- Holds a turbocharger's rotor endways: 900 N toward the inlet, less toward the turbine, at 103,000 rpm clockwise seen from the inlet.
- Datum: the housing's seat, z toward the inlet, y up.
- Housing: 52 mm bore with a 0.4 mm corner radius at the seat. A 4 mm oil hole opens in the seat at y 17.5. Two 3 mm pins stand at x, y 17, 0 and −18, 4.
- Rotor: two hardened faces, 24 mm across and 4.08 mm apart, on an 11.5 mm sleeve. End play 0.05 to 0.12 mm. The front disc is 2.5 mm thick.
- A sheet deflector rests on this part at z 7.5 and presses it home.
- Engine oil up to 4 bar and 150 °C must leave freely at the bottom.
- Quantity: 400 yearly.

Oil has to reach pads on both faces of a thin web. It enters a 4 mm blind hole at the seat, runs down a 1.9 mm radial drilling to a groove round the bore, and from there into four radial grooves on each face. The drilling's outer end is left for a 2 mm plug ball.

Each pad has a ramp 0.03 mm deep over 72°, falling away toward its groove, so the rotor drags oil into a wedge. Four pads in a full circle share 900 N over about 290 mm², or 3.1 MPa.

The web is 4 mm thick for 0.08 mm of play. Round it a 7.5 mm rim takes the bending and leaves a 28 mm recess for the front disc. A 20 mm wide slot drains the bottom. The 0.6 mm rim chamfer clears the seat's corner, and the uneven pin holes allow one position only.

Phosphor bronze bar is turned and drilled; the faces are ground, the ramps milled and the burrs lapped off.

The part in CadQuery (millimetres):

```python
"""Thrust bearing."""

import math
import cadquery as cq

PLATE_PLAY = 0.06
PLATE_R = 26
THRUST_T = 7.5
THRUST_WEB = 4
THRUST_FEED_Y = 17.5
PINS = [(17, 0), (-18, 4)]  # unlike, so that thrust bearing and deflector go on one way only
THRUST_BORE = 12
THRUST_R, THRUST_RECESS_R, THRUST_DRAIN_W, THRUST_DRAIN_Y = PLATE_R - PLATE_PLAY / 2, 14, 20, -12
THRUST_CHAMFER = 0.6  # clears the R0.4 corner of its seat
PADS, PAD_GROOVE, PAD_DEPTH, PAD_REACH, THRUST_WAY, THRUST_INLET = 4, 2, 1, 11.5, 1.9, 4
SHARE_R, SHARE_LIP = 7.5, 0.8  # a groove round the bore shares the oil among the pads' grooves, which break into it
RAMP_R, RAMP_SPAN, RAMP_DEPTH = (7, 11), 72, 0.03  # a ramp between two dams builds each pad's wedge: 900 N on 0.008 of oil at 150 C
PIN_HOLE = 3.3

plate = cq.Workplane("XY").circle(THRUST_R).extrude(THRUST_T).faces("<Z").edges().chamfer(THRUST_CHAMFER)
plate = plate.cut(cq.Workplane("XY", origin=(0, 0, THRUST_WEB)).circle(THRUST_RECESS_R).extrude(THRUST_T))
plate = plate.cut(cq.Workplane("XY").circle(THRUST_BORE / 2).extrude(THRUST_T))
plate = plate.cut(
    cq.Workplane("XY", origin=(0, 0, SHARE_LIP)).circle(SHARE_R).extrude(THRUST_WEB - 2 * SHARE_LIP)
)
plate = plate.cut(cq.Workplane("XY").pushPoints(PINS).circle(PIN_HOLE / 2).extrude(THRUST_T))

drain = (
    cq.Workplane("XY")
    .center(0, THRUST_DRAIN_Y - PLATE_R / 2)
    .rect(THRUST_DRAIN_W, PLATE_R)
    .extrude(THRUST_T)
    .edges("|Z")
    .fillet(3.5)
)
plate = plate.cut(drain)

# oil grooves between the pads, on both faces
groove = (
    cq.Workplane("XY")
    .center(PAD_REACH / 2, 0)
    .slot2D(PAD_REACH + PAD_GROOVE, PAD_GROOVE)
    .extrude(PAD_DEPTH)
)
for side in (groove, groove.translate((0, 0, THRUST_WEB - PAD_DEPTH))):
    for k in range(PADS):
        plate = plate.cut(side.rotate((0, 0, 0), (0, 0, 1), (k + 0.5) * 360 / PADS))

section = cq.Wire.makePolygon(
    [
        cq.Vector(RAMP_R[0], 0, -1),
        cq.Vector(RAMP_R[1], 0, -1),
        cq.Vector(RAMP_R[1], 0, RAMP_DEPTH),
        cq.Vector(RAMP_R[0], 0, RAMP_DEPTH),
    ],
    close=True,
)
ramp = cq.Workplane(
    obj=cq.Solid.makeLoft(
        [
            section.moved(cq.Location(cq.Vector(0, 0, -t * RAMP_DEPTH), cq.Vector(0, 0, 1), -t * RAMP_SPAN))
            for t in (0, 0.25, 0.5, 0.75, 1.05)
        ]
    )
)
for side in (ramp, ramp.mirror("XY", (0, 0, THRUST_WEB / 2))):  # rises clockwise from each groove, as the rotor drags the oil
    for k in range(PADS):
        plate = plate.cut(side.rotate((0, 0, 0), (0, 0, 1), (k + 0.5) * 360 / PADS))

# a drilled hole with its point
inlet_r, inlet_depth = THRUST_INLET / 2, THRUST_WEB - 1
inlet = (
    cq.Workplane("XZ", origin=(0, THRUST_FEED_Y, 0))
    .moveTo(0, 0)
    .lineTo(inlet_r, 0)
    .lineTo(inlet_r, inlet_depth)
    .lineTo(0, inlet_depth + inlet_r * math.tan(math.radians(20)))
    .close()
    .revolve(360, (0, 0, 0), (0, 1, 0))
)
plate = plate.cut(inlet)

# from the inlet to the bore; the plug closes its outer end
way = cq.Workplane("XZ", origin=(0, 0, THRUST_WEB / 2)).circle(THRUST_WAY / 2).extrude(-PLATE_R)
plate = plate.cut(way)

result = plate
```
